Your part closes the magnetic circuit across the ends of three transformer legs. Each leg is 66 wide and 102 deep, at 165 centres, and carries a peak flux of 10.2 mWb at 60 Hz. The legs' ends will be cut to suit the joint that you choose.

Datum: the edge facing the windows, at the middle leg.
- Two M6 clamp bolts in insulating tubes, 8 outside, pass through the depth at x = ±82.5, 33 from the window edge.
- Two more bolts in tubes of 14 pass outside the core at x = ±206, on the same line.
- Steel clamps press both faces with about 0.6 MPa.

Keep the flux density under 1.7 T, except close to the bolts. Loss and hum matter: the unit stands in occupied buildings. The top one must go on after the coils are in place. 6,000 a year.

Alternating flux calls for thin sheets, and low loss for grain-oriented steel with the flux along its grain. I shear 0.3 sheet from strip 66 wide and stack it to 102. With 64.5 cm² of net steel, 10.2 mWb gives 1.59 T.

At the corners the flux turns through 90°, so both ends are mitred at 45°, from 264 long at the window edge to 396 outside. A V notch 66 wide and 33 deep takes the middle leg's point in the same way.

The sheets lie in 34 packs of 3, shifted 4 to and fro along the length. Each joint is thus bridged by the packs beside it, and the yoke can be laced in pack by pack over the coils.

The two holes are 9, for tubes of 8. They leave 57 of 66, so the density beside them reaches 1.84 T over a few millimetres.

The model, in CadQuery:

```python
"""Yoke. Mitred at both ends, notched for the centre leg and punched for two bolts; its window edge on y = 0."""

import cadquery as cq

both = (-1, 1)
leg_w, stack, leg_pitch = 66, 102, 165
pack_t = 3
joint_shift = 4
core_w = 2 * leg_pitch + leg_w
yoke_bolt_x = leg_pitch / 2
bolt_rise = leg_w / 2
yoke_hole = 9  # the sheets beside it run at 1.84 T over a few millimetres


def core_packet(outline):
    """Packs of sheets, shifted to and fro so that each laps the joints of its neighbours. The outline is a function of the shift."""
    packet = cq.Workplane("XY")
    for k in range(stack // pack_t):
        s = both[k % 2]
        pack = (
            cq.Workplane("XY")
            .workplane(offset=k * pack_t - stack / 2)
            .polyline(outline(s * joint_shift))
            .close()
            .extrude(pack_t)
        )
        packet = packet.union(pack)
    return packet


inner, half = core_w / 2 - leg_w, leg_w / 2
corners = [(-inner, 0), (-half, 0), (0, half), (half, 0), (inner, 0), (core_w / 2, leg_w), (-core_w / 2, leg_w)]
yoke = (
    core_packet(lambda shift: [(x + shift, y) for x, y in corners])
    .faces(">Z")
    .workplane(origin=(0, 0, 0))
    .pushPoints([(s * yoke_bolt_x, bolt_rise) for s in both])
    .hole(yoke_hole)
)

result = yoke
```
